In our prosthetic knee a short front link senses where the wearer's weight falls. This pin is the link's lower pivot on the shin bracket.

All distances are from the middle plane. The bracket's nose reaches 8.8 mm to each side and holds two lined bushes, 8 mm bore and 8 long, from 0.5 to 8.5. The link's two cheeks straddle it, from 9.0 to 14.5, with reamed 8 mm holes. A shim 0.15 thick lies in each gap. A 13 mm cap closes each end; it has an M4 × 0.7 stud 6 mm long and is locked to the link, so the pin must turn with the link and rock 3° in the bushes.

Rolling over the toes puts 4.9 kN through the joint at every step. The caps must not pinch the cheeks together. There is sweat and little grease. One a knee, 400 a year.

Each cheek passes on 2.45 kN. Both ends must be tapped M4 for the caps, and the holes, threaded 7.5 mm deep, reach past the gap between cheek and nose. The section there is 37 mm², so the shear is 66 MPa. Bending is worse: taken from mid-cheek to mid-bush, 2,450 × 7.25 over a section modulus of 49.7 mm³ gives 357 MPa.

That, and the need for a hard running surface in the lined bushes, leads to stainless 420, hardened. It needs no plating, but the salt in sweat can pit it, so it is passivated after grinding and checked for rust whenever the knee is serviced.

The pin is 7.97 mm in diameter, 0.03 under the bores, and ground centreless, which suits a plain cylinder with no shoulders. It is 29.1 long, so it stands 0.05 proud of the link at each side. The caps tighten on the pin's ends, and the cheeks stay free of their pull. Chamfers of 0.3 mm help it through the bushes.

The part in CadQuery (millimetres):

```python
"""Lower link pin."""

import math
import cadquery as cq

POINT = 140  # drills are 140 degree carbide

PIN_D = 8
LINK_FOOT_HALF = 14.5
PIN_PROUD = 0.05
LINK_CAP_D, LINK_CAP_PITCH = 4, 0.7
TAP_DEPTH = 7.5


def tapped(end, size, pitch, depth):
    """A hole as its tools leave it, down from the end: the tapped length, the drilled length, the drill's point."""
    mouth, drill = size / 2, round(size - pitch, 2) / 2
    deep = depth + 2 * pitch
    tip = deep + drill / math.tan(math.radians(POINT / 2))
    return (
        cq.Workplane("XZ")
        .polyline([
            (0, end),
            (mouth, end),
            (mouth, end - depth),
            (drill, end - depth),
            (drill, end - deep),
            (0, end - tip),
        ])
        .close()
        .revolve(360, (0, 0, 0), (0, 1, 0))
    )


def link_pin(half):
    """A pin that stands just proud of a link of that half width, and its two tapped ends."""
    d, end = PIN_D - 0.03, half + PIN_PROUD
    bore = tapped(end, LINK_CAP_D, LINK_CAP_PITCH, TAP_DEPTH)
    return (
        cq.Workplane("XY")
        .circle(d / 2)
        .extrude(end, both=True)
        .faces("<Z or >Z")
        .edges()
        .chamfer(0.3)
        .cut(bore)
        .cut(bore.mirror("XY"))
    )


result = link_pin(LINK_FOOT_HALF)
```
